Body of a robot's wrist: it swings on a pitch axis and carries a rolling gripper. Origin on the pitch axis; x toward the gripper, y up, z sideways.

- Pitch gearbox: 58 x 69 mm, from x = -27 to 31, y = -25.5 to 43.5 and z = -20 to 20, fixed by four M3 screws at (-20.5, -19), (26, -19), (-23, 14.5), (26, 15). Its 23.5 mm shaft leaves toward -z to a 52 mm flange that begins at z = -32.
- Gripper shank on x: two 30 x 42 x 7 bearings, at x = 160 to 167 and 195 to 202, kept in by a ring with four M3 screws on 50 mm.
- Roll gear, 44 mm across, at x = 144 to 150.
- Roll motor's bracket on the open side, at z = 35: two M3 screws at x = 170 and 182, y = 0.
- Motor controller on the floor, at z = -20: two M3 screws at x = 64 and 120, y = -10.
- 12 mm camera looking forward at y = 36, held by an M3 set screw from above at x = 194.
- Sensor head on top, at y = 47: two M3 screws at x = 182, z = ±18. Its 3.5 mm lead comes in at x = 140, z = 12.
- Two gearbox screws, which hold its motor, at y = 40.5, z = -13 and 11, need a key from the front. Nylon plugs then close the key's holes.
- Load: 5 kg at x = 370; pitch torque 45 N m. Splashes. Two a year.

Gearbox, roll bearings and head must stay in line, so one body carries all three. With two a year it is milled from a 6061 block, from four sides, 233 x 76 x 66 mm.

One side is left open for assembly and closed by a cover. The opposite side is the floor that the gearbox screws to. It is 11 mm thick there and ends 1 mm short of the shaft's flange. The roll gear reaches 22 mm from its axis and the floor lies at 20, so a sump goes deeper under the gear. With a shallow recess in the outer face, that leaves 3 mm.

Top and bottom walls are 3 mm. The front 45 mm stays solid. A 42 mm bore from the front takes both bearings in line and ends at a 2 mm shoulder. The camera's bore runs above it with 9 mm between.

Two 4.1 mm holes run through the front block to the hidden gearbox screws. Three threads on the open rim hold the cover.

The four M3 screws alone don't keep the gearbox in line at full torque. In stainless steel they clamp with about 1.6 kN each; at a friction of 0.15 and some 29 mm from the axis they grip 4 x 1600 x 0.15 x 0.029 = 28 N m, not 45. The gearbox would then slip by the 0.2 mm of play in its 3.4 mm holes, which is 2.6 mm at the load. So two dowel pins, 4 x 10 mm, are pressed 5 mm into the floor at x = 0, y = ±21, in holes 6 mm deep. They can take the whole torque, at 45 / 0.042 = 1070 N each: 85 MPa of shear in a pin, and 54 MPa on the aluminium, which yields at some 275. The gearbox's designer is asked for two 4.02 mm holes, 6 mm deep, at the same places. Their 0.02 mm of play is 0.35 mm at the load.

Splashes would get in at the cover's joint, through the 0.1 mm gap round the camera and through the 9 mm hole round the head's lead. All three are closed with silicone sealant at assembly. Whoever takes the cover off has to cut its bead, and lay a new one afterwards.

CAD program (FreeCAD, mm):

```python
"""Wrist housing. Silicone seals its cover's joint, its camera and the head's lead."""

import FreeCAD as App
import Part
from FreeCAD import Vector
from math import asin, cos, degrees, radians, sin, sqrt

THREAD_PITCH = {2: 0.4, 2.5: 0.45, 3: 0.5, 4: 0.7, 5: 0.8, 6: 1}
BEARINGS = {"6806": (30, 42, 7)}  # bore, outside, width
LEAD_IN = 0.5
CAMERA_D = 12
WRIST_MODULE, WRIST_TEETH, WRIST_WORM_D = 1.25, 34, 17.5
PITCH_FACE_SCREWS, PITCH_FACE_ROWS = 12, (-10.5, 20)  # half pitch across the worm; rows, from the worm toward the wheel
WRIST_X, WRIST_Y, WRIST_Z, WRIST_FLOOR, WRIST_BULKHEAD = (-31, 202), (-29, 47), (-31, 35), -20, 157
WRIST_PLANE = -1
WRIST_WALL = 3
WRIST_LID_SCREWS = ((-20.5, 19), (26, 19), (-23, -14.5), (26, -15))
WRIST_COVER_SCREWS = ((45, -23), (194, -21), (194, 39))
WRIST_DOWELS, DOWEL_HOLE = ((0, -21), (0, 21)), (3.98, 6)  # hole: diameter and depth, for a 4 mm pin that is pressed in
WRIST_CAMERA_AT, CAMERA_SCREW_AT, WRIST_DRIVER_AT = (36, 0), (194, 0), (92, -10)
KEY_WAY_D = 4  # for the key that drives the pitch motor's upper screws
ROLL_RING_BOLTS = 50
ROLL_BRACKET_SCREWS = ((170, 0), (182, 0))
NECK_X = 182
NECK_SCREWS = ((0, -18), (0, 18))
HEAD_LEAD_AT = (140, 12)


def polar(r, angle):
    return r * cos(radians(angle)), r * sin(radians(angle))


def circle_of(count, d, start=0):
    return [polar(d / 2, start + k * 360 / count) for k in range(count)]


def shifted(spots, a, b):
    return [(u + a, v + b) for u, v in spots]


def on(way, level, spots=((0, 0),)):
    """Places on the face that looks toward way ("+Z", "-X", ...), each with the direction into the part; a spot is the other two coordinates, in the order x, y, z."""
    axis = "XYZ".index(way[1])
    inward = Vector(*[-int(way[0] + "1") * (k == axis) for k in range(3)])
    return [(Vector(*spot[:axis], level, *spot[axis:]), inward) for spot in spots]


def bore(places, d, depth):
    return [Part.makeCylinder(d / 2, depth, p, inward) for p, inward in places]


def seat(places, d, depth):
    """A bore that fits, with its lead-in."""
    return bore(places, d, depth) + [Part.makeCone(d / 2 + LEAD_IN, d / 2, LEAD_IN, p, inward) for p, inward in places]


def tapped(places, size, depth, through=False):
    tools = bore(places, size, depth)
    if not through:
        core = (size - THREAD_PITCH[size]) / 2
        drilled = depth + 2 * THREAD_PITCH[size]
        tools += bore(places, 2 * core, drilled)
        tools += [Part.makeCone(core, 0, 0.6 * core, p + inward * drilled, inward) for p, inward in places]
    return tools


def round_upright(shape, radius):
    """The shape with its edges along z rounded."""
    return shape.makeFillet(radius, [e for e in shape.Edges if e.BoundBox.ZLength > 0.1])


def block(x, y, z, radius):
    """A block between the limits x, y and z, with its edges along z rounded."""
    return round_upright(Part.makeBox(x[1] - x[0], y[1] - y[0], z[1] - z[0], Vector(x[0], y[0], z[0])), radius)


def outline(arcs, z):
    """The face within arcs (x, y, radius, start, end) that lines join."""
    curves = [[Vector(x + u, y + v, z) for u, v in (polar(r, a), polar(r, (a + b) / 2), polar(r, b))]
              for x, y, r, a, b in arcs]
    edges = []
    for k, points in enumerate(curves):
        edges.append(Part.Arc(*points).toShape())
        following = curves[(k + 1) % len(curves)][0]
        if points[2].distanceToPoint(following) > 1e-5:
            edges.append(Part.LineSegment(points[2], following).toShape())
    return Part.Face(Part.Wire(edges))


def edges_at(shape, level):
    return [e for e in shape.Edges if abs(e.CenterOfMass.z - level) < 1e-4]


def centres(module, teeth, worm_d):
    return (module * teeth + worm_d) / 2


def unit_screws(length, place=(0, 0)):
    """The two ears of an electronic unit."""
    return shifted(((-length / 2 - 4, 0), (length / 2 + 4, 0)), *place)


KEY_WAYS = [(centres(WRIST_MODULE, WRIST_TEETH, WRIST_WORM_D) - PITCH_FACE_ROWS[0], WRIST_PLANE + side * PITCH_FACE_SCREWS) for side in (-1, 1)]
ROLL_RING_SPOTS = circle_of(4, ROLL_RING_BOLTS, 45)
ROLL_BEARINGS_X = (WRIST_BULKHEAD + 3, WRIST_X[1] - BEARINGS["6806"][2])

near, far = WRIST_Z
housing = block(WRIST_X, WRIST_Y, WRIST_Z, 7)
housing = housing.makeFillet(4, edges_at(housing, near))
housing = housing.cut(block((40, 184), (-16, 36), (near, near + 1.5), 5))

x0, y0, y1 = WRIST_X[0] + 3.5, WRIST_Y[0] + WRIST_WALL, WRIST_Y[1] - WRIST_WALL
r, boss_r = 6.5, 4.5
boss_x, boss_y = WRIST_COVER_SCREWS[0]
rise = y0 + r - boss_y
reach = sqrt((r + boss_r) ** 2 - rise ** 2)
lean = degrees(asin(rise / (r + boss_r)))
room = outline([
    (x0 + r, y0 + r, r, 180, 270),
    (boss_x - reach, y0 + r, r, -90, -lean),  # the cover screw's boss runs into the wall
    (boss_x, boss_y, boss_r, 180 - lean, lean),
    (boss_x + reach, y0 + r, r, 180 + lean, 270),
    (WRIST_BULKHEAD - r, y0 + r, r, 270, 360),
    (WRIST_BULKHEAD - r, y1 - r, r, 0, 90),
    (x0 + r, y1 - r, r, 90, 180),
], WRIST_FLOOR)
housing = housing.cut(room.extrude(Vector(0, 0, far - WRIST_FLOOR)))

# under the pitch motor and the roll gear
corners = [(36, 4), (125, 4), (125, -18), (WRIST_BULKHEAD, -18), (WRIST_BULKHEAD, y1), (36, y1)]
sump = Part.Face(Part.makePolygon([Vector(x, y, near + 4.5) for x, y in corners + corners[:1]]))
sump = sump.extrude(Vector(0, 0, WRIST_FLOOR - near - 4.5))
housing = housing.cut(round_upright(sump, 6.5))

holes = bore(on("-Z", near), 27, WRIST_FLOOR - near)
holes += seat(on("+X", WRIST_X[1]), BEARINGS["6806"][1], WRIST_X[1] - ROLL_BEARINGS_X[0])
holes += bore(on("+X", WRIST_X[1]), 38, WRIST_X[1] - WRIST_BULKHEAD)
holes += bore(on("+X", WRIST_X[1], [WRIST_CAMERA_AT]), CAMERA_D + 0.2, WRIST_X[1] - WRIST_BULKHEAD + 3)
holes += bore(on("+X", WRIST_X[1], KEY_WAYS), KEY_WAY_D + 0.1, WRIST_X[1] - WRIST_BULKHEAD + 3)
holes += bore(on("+Y", WRIST_Y[1], [HEAD_LEAD_AT]), 9, WRIST_WALL)  # the head's lead
holes += tapped(on("+Y", WRIST_Y[1], [CAMERA_SCREW_AT]), 3, 6, through=True)
holes += tapped(on("+X", WRIST_X[1], ROLL_RING_SPOTS), 3, 6)
holes += tapped(on("+Y", WRIST_Y[1], shifted(NECK_SCREWS, NECK_X, 0)), 3, 8)
holes += tapped(on("+Z", far, WRIST_COVER_SCREWS + ROLL_BRACKET_SCREWS), 3, 8)
holes += tapped(on("+Z", WRIST_FLOOR, [(x, -y) for x, y in WRIST_LID_SCREWS] + unit_screws(48, WRIST_DRIVER_AT)), 3, 6)
holes += bore(on("+Z", WRIST_FLOOR, WRIST_DOWELS), *DOWEL_HOLE)  # the pins take the pitch torque from the gearbox
for hole in holes:
    housing = housing.cut(hole)

result = housing.removeSplitter()
Part.show(result)
```
